Needed: the driven gear that swings a spacecraft's radiometer.

- It sits on a 10 mm shaft, between a ball bearing and a lug 18 mm from that bearing's face. Distances below are from the bearing's face.
- The bearing's inner ring is 15.1 mm outside. The gear may touch only that ring.
- A pinion of hardened stainless steel drives it: module 0.8, 20 teeth, 20° pressure angle, teeth from 1.5 to 8.5 mm, its axis 32 mm from the shaft's.
- The shaft has a 3 mm cross hole at 13 mm.
- Torque on the shaft: 4 N m in use, 5.7 N m when the clutch slips.
- It turns slowly, back and forth over 120°, in vacuum with little grease.
- Three a year; the shop can hob plain spur teeth.

The centre distance fixes the teeth: 2 x 32/0.8 - 20 = 60, for a ratio of 3. Phosphor bronze runs against hardened stainless without seizing when grease is scarce. The blank is turned and then hobbed.

The teeth are 6 mm wide, from 2 to 8 mm, so the pinion overlaps them by 0.5 mm on each side. They are cut 0.08 mm thin, so that they run free.

A boss of 12.8 mm, 2 mm long, touches the bearing's inner ring and keeps the teeth off the outer one. On the other side a hub of 20 mm, 10 mm long, reaches the lug, so the gear fills the 18 mm and needs no spacer. The 3 mm pin crosses the hub's middle.

When the clutch slips, the tooth force is 5.7/0.024 = 238 N. At a form factor of 0.42 that bends a tooth at 238/(6 x 0.8 x 0.42) = 118 MPa, within hard bronze.

CAD program (CadQuery, mm):

```python
"""Scan gear. z = 0 is the teeth's face toward the bearing, so the bearing's face lies at z = -2; z points to the lug."""

import math
import cadquery as cq

SPUR_MODULE = 0.8
SCAN_GEAR_TEETH = 60
SPUR_BACKLASH = 0.08
SCAN_LUG_X = 48
SCAN_BRACKET_T = 60


def polar(r, azimuth):
    angle = math.radians(azimuth)
    return r * math.cos(angle), r * math.sin(angle)


def gear(module, teeth, backlash):
    """Involute teeth of 20 degrees, one of them on +x."""
    pitch = module * teeth / 2
    pressure = math.radians(20)
    base, root, tip = pitch * math.cos(pressure), pitch - 1.25 * module, pitch + module
    involute = lambda angle: math.tan(angle) - angle
    half = lambda r: math.degrees(math.pi / 2 / teeth - backlash / 2 / pitch + involute(pressure) - involute(math.acos(min(1, base / r))))
    outline = cq.Workplane("XY").moveTo(*polar(root, -half(root)))
    for k in range(teeth):
        low, high = [[polar(r, 360 * k / teeth + side * half(r)) for r in (root, pitch, tip)] for side in (-1, 1)]
        if k > 0:
            outline = outline.lineTo(*low[0])
        outline = outline.threePointArc(low[1], low[2]).lineTo(*high[2]).threePointArc(high[1], high[0])
    return outline.close()


GEAR_W = 6
GEAR_HUB = 10
SCAN_GEAR_X = SCAN_LUG_X - GEAR_W - GEAR_HUB
teeth = SCAN_GEAR_TEETH
bore = 10
boss = (12.8, SCAN_GEAR_X - SCAN_BRACKET_T / 2)

hub = cq.Workplane("XY", origin=(0, 0, GEAR_W)).circle(20 / 2).extrude(GEAR_HUB)
collar = cq.Workplane("XY").circle(boss[0] / 2).extrude(-boss[1])
shaft = cq.Workplane("XY", origin=(0, 0, -boss[1])).circle(bore / 2).extrude(boss[1] + GEAR_W + GEAR_HUB)
cross_hole = cq.Workplane("YZ", origin=(0, 0, GEAR_W + GEAR_HUB / 2)).circle(3 / 2).extrude(10, both=True)

result = (
    gear(SPUR_MODULE, teeth, SPUR_BACKLASH)
    .extrude(GEAR_W)
    .union(hub)
    .union(collar)
    .cut(shaft)
    .cut(cross_hole)
)
```
